We want a cover for the rear of a small servo motor, to keep dust and light off its optical encoder. A prosthetic hand has three such motors, so plan for 30 a year. The cover is in view, behind a black case of 21 mm diameter.

Zero is the rear face of the end shield's collar; positions run rearward.
- End shield: 18.97 mm spigot from 0 to 6.2 mm, with radial M1.6 threads at 4.4 mm, at 90°, 210° and 330°.
- Encoder board: 18.4 mm across, its rear face at 10.8 mm. Screw heads reach 12.1 mm, and eight soldered wires end on this side.
- Encoder lead: leaves at 270°, centred at 2 mm, in a gland with a 3.9 mm waist, 1.4 mm long between two flanges. It is already soldered when the cover goes on, and may be snagged with 30 N.
- The hand's wrist flange stands at 17.7 mm.

A round cup that slides over a spigot is a turning job, and at 30 a year it needs no tool of its own. I use 6061-T6, because the lead's gland pulls on the wall, and anodise it black to match the case.

The outside is 21 mm, flush with the motor. The 19 mm bore slips over the spigot and clears the board by 0.3 mm all round. That leaves a 1 mm wall, which fits in the gland's 1.4 mm waist, so a snag is taken by the cap and not by the solder joints.

The cup is 16.2 mm long with a closed 1.5 mm floor. Inside there are 2.6 mm behind the screw heads for the wires' soldered ends, and outside 1.5 mm remain to the wrist flange.

The lead can't be threaded through a hole once it is soldered, so its 4 mm slot is open at the rim and the cap slides over it. Three countersunk M1.6 holes hold the cap, with the heads below the surface.

The part in FreeCAD (millimetres):

```python
"""Encoder cap. Its open rim, the brief's zero, lies at z = -51.8 (CAP_FRONT); rearward is -z."""

import math
import FreeCAD as App
import Part
from FreeCAD import Vector

LEAD_IN = 0.3
CLEAR = {1.6: 1.8, 2: 2.2, 2.5: 2.7, 3: 3.2}
FLAT_HEAD = {1.6: (3, 0.96), 2: (3.8, 1.2), 3: (5.5, 1.65)}     # ISO 7046: across, high
HOUSING_L = 20
MOTOR_D, MOTOR_L, MOTOR_FLANGE_T = 21, 44, 4
FLANGE_Z = -HOUSING_L - MOTOR_FLANGE_T
MOTOR_END = FLANGE_Z - MOTOR_L
CASE_END = -51
STATOR_D = 19
SHIELD_COLLAR_T = 0.8
CAP_BORE, CAP_FLOOR_T, CAP_FRONT = STATOR_D, 1.5, CASE_END - SHIELD_COLLAR_T
CAP_SCREW_Z, CAP_SCREW_ANGLES, CAP_SCREW_R = -56.2, (90, 210, 330), 10.35
LEAD_ANGLE = 270
LEAD_SLOT_W = 4
LEAD_Z = CAP_FRONT - LEAD_SLOT_W / 2

ORIGIN, AXIS_X, AXIS_Z = Vector(0, 0, 0), Vector(1, 0, 0), Vector(0, 0, 1)


def broken(points):
    """Corners (a, b) of an outline; a third number chamfers that corner."""
    out = []
    for k, p in enumerate(points):
        if len(p) == 2:
            out.append(p)
            continue
        for q in (points[k - 1], points[(k + 1) % len(points)]):
            share = p[2] / math.dist(p[:2], q[:2])
            out.append((p[0] + (q[0] - p[0]) * share, p[1] + (q[1] - p[1]) * share))
    return out


def xz_face(points):
    """A face in the XZ plane, from its corners (x, z)."""
    corners = [Vector(x, 0, z) for x, z in points]
    return Part.Face(Part.makePolygon(corners + corners[:1]))


def half_section(points):
    """The face of a turned piece, from corners (diameter, z, chamfer)."""
    return xz_face(broken([(p[0] / 2, *p[1:]) for p in points]))


CAP = [(MOTOR_D, CAP_FRONT), (MOTOR_D, MOTOR_END, LEAD_IN), (0, MOTOR_END), (0, MOTOR_END + CAP_FLOOR_T), (CAP_BORE, MOTOR_END + CAP_FLOOR_T), (CAP_BORE, CAP_FRONT, LEAD_IN)]


def screw_hole(angle):
    """A countersunk hole through the wall, with room for the head outside it."""
    hole_r, head_r = CLEAR[1.6] / 2, FLAT_HEAD[1.6][0] / 2
    inner, outer = CAP_SCREW_R - 2, CAP_SCREW_R + 2
    sink_end = CAP_SCREW_R - (head_r - hole_r)      # 90 degree countersink
    profile = xz_face([(inner, 0), (outer, 0), (outer, head_r), (CAP_SCREW_R, head_r), (sink_end, hole_r), (inner, hole_r)])
    hole = profile.revolve(ORIGIN, AXIS_X, 360)
    return hole.translated(Vector(0, 0, CAP_SCREW_Z)).rotated(ORIGIN, AXIS_Z, angle)


def lead_slot():
    """A slot round the encoder lead that is open toward the rim."""
    r, x, top = LEAD_SLOT_W / 2, MOTOR_D / 2 - 2, CAP_FRONT + 1
    left, right = Vector(x, -r, LEAD_Z), Vector(x, r, LEAD_Z)
    top_right, top_left = Vector(x, r, top), Vector(x, -r, top)
    outline = Part.Wire([
        Part.Arc(left, Vector(x, 0, LEAD_Z - r), right).toShape(),
        Part.LineSegment(right, top_right).toShape(),
        Part.LineSegment(top_right, top_left).toShape(),
        Part.LineSegment(top_left, left).toShape(),
    ])
    return Part.Face(outline).extrude(Vector(4, 0, 0)).rotated(ORIGIN, AXIS_Z, LEAD_ANGLE)


cap = half_section(CAP).revolve(ORIGIN, AXIS_Z, 360)
for angle in CAP_SCREW_ANGLES:
    cap = cap.cut(screw_hole(angle))
cap = cap.cut(lead_slot())

result = cap.removeSplitter()
Part.show(result)
```
